A hand controller stands on a steel pole with three flat legs. This part joins the pole to the legs. Heights count from its underside, which lies on the legs.

- Pole: stainless 304 tube, 40 mm outside, 3 mm wall, upright on the centre line, joined for good.
- Legs: three, 120 degrees apart, 12 mm thick, held from below by countersunk M6 x 25 screws. Each leg has three holes on a radius of 35 mm, at -40, 0 and 40 degrees from its middle.
- Load: each leg bends its joint with up to 65 N m when someone pulls at the handle.
- Indoors, dry, in plain view near the user's feet.
- 100 a year.

The pole has to stay square under a bending load, so it needs a deep socket. The tube goes 40 mm into a bore of 40.2 mm and rests on a step 10 mm above the underside. A boss of 52 mm surrounds it up to 50 mm height, where the weld runs.

The part is round apart from its holes, so it is turned, in two chuckings. Stainless 304 welds to the tube without a change of metal and needs no paint.

The legs' nine holes fall evenly on one circle, 40 degrees apart. The plate is 14 mm thick, so a 25 mm screw through a 12 mm leg finds 13 mm of thread. A leg tilts about the plate's rim at 45 mm radius, which loads its two inner screws with about 1.6 kN each, little for an M6. The plate's diameter of 90 mm leaves 7 mm of metal outside the threads. Its outer edges are chamfered, and tumbling takes the burrs off the holes.

The model, in build123d:

```python
"""Pole flange."""

import math
from functools import cache
from build123d import *

Z = Vector(0, 0, 1)
UP = (Align.CENTER, Align.CENTER, Align.MIN)
CUT = Mode.SUBTRACT
CHAINS = range(3)


def polar(r, degrees):
    return r * math.cos(math.radians(degrees)), r * math.sin(math.radians(degrees))


def turned(point, degrees):
    """A point in a plane, turned about the origin."""
    c, s = polar(1, degrees)
    return point[0] * c - point[1] * s, point[0] * s + point[1] * c


def thrice(points):
    return [turned(p, 120 * k) for k in CHAINS for p in points]


PITCH = {2: 0.4, 2.5: 0.45, 3: 0.5, 4: 0.7, 5: 0.8, 6: 1}  # ISO coarse threads
LEG_SCREWS = [polar(35, a) for a in (-40, 0, 40)]
FLANGE_D, FLANGE_T, FLANGE_BOSS, FLANGE_H, FLANGE_SEAT = 90, 14, 52, 50, 10
POLE_D = 40
POLE_WALL = 3
EDGE_BREAK = 0.5
MACHINING = {}  # for each piece: its shape before drilling, and its holes


def hole(p, kind, points, way, d, depth, **more):
    """Holes from the points along way. kind: drill, flat (flat-bottomed), ream, bore, tap or sink (a cone of 90 degrees, d at its mouth)."""
    if not hasattr(p, "holes"):
        p.blank, p.holes = p.part, []
    p.holes.append(dict(kind=kind, points=[Vector(at) for at in points], way=way, d=d, depth=depth, **more))
    with Locations(*[Plane(Vector(at), z_dir=way) for at in points]):
        if kind == "sink":
            Cone(d / 2, d / 2 - depth, depth, align=UP, mode=CUT)
        else:
            Cylinder(d / 2, depth, align=UP, mode=CUT)


def tapped(p, points, way, d, depth, through=False):
    hole(p, "drill", points, way, d - PITCH[d], depth if through else depth + 2 * PITCH[d], through=through)
    hole(p, "tap", points, way, d, depth, through=through)


def done(p):
    MACHINING[p.part] = getattr(p, "blank", p.part), getattr(p, "holes", [])
    return p.part


def at_z(points, z):
    return [(x, y, z) for x, y in points]


def outline(points, mode=Mode.ADD):
    area = sum(a[0] * b[1] - b[0] * a[1] for a, b in zip(points, [*points[1:], points[0]]))
    Polygon(*(points if area > 0 else points[::-1]), align=None, mode=mode)


def turned_from(profile):
    """A solid of revolution about z through the (radius, z) corners."""
    with BuildPart() as p:
        with BuildSketch(Plane.XZ):
            outline(profile)
        revolve(axis=Axis.Z)
    return p.part


FLANGE_PROFILE = [(POLE_D / 2 - POLE_WALL, 0), (FLANGE_D / 2 - EDGE_BREAK, 0), (FLANGE_D / 2, EDGE_BREAK), (FLANGE_D / 2, FLANGE_T - 1), (FLANGE_D / 2 - 1, FLANGE_T),
                  (FLANGE_BOSS / 2, FLANGE_T), (FLANGE_BOSS / 2, FLANGE_H - EDGE_BREAK), (FLANGE_BOSS / 2 - EDGE_BREAK, FLANGE_H),
                  (POLE_D / 2 + 0.6, FLANGE_H), (POLE_D / 2 + 0.1, FLANGE_H - 0.5), (POLE_D / 2 + 0.1, FLANGE_SEAT), (POLE_D / 2 - POLE_WALL, FLANGE_SEAT)]


@cache
def make_pole_flange():
    with BuildPart() as p:
        add(turned_from(FLANGE_PROFILE))
        tapped(p, at_z(thrice(LEG_SCREWS), 0), Z, 6, FLANGE_T, through=True)
    return done(p)


result = make_pole_flange()
```
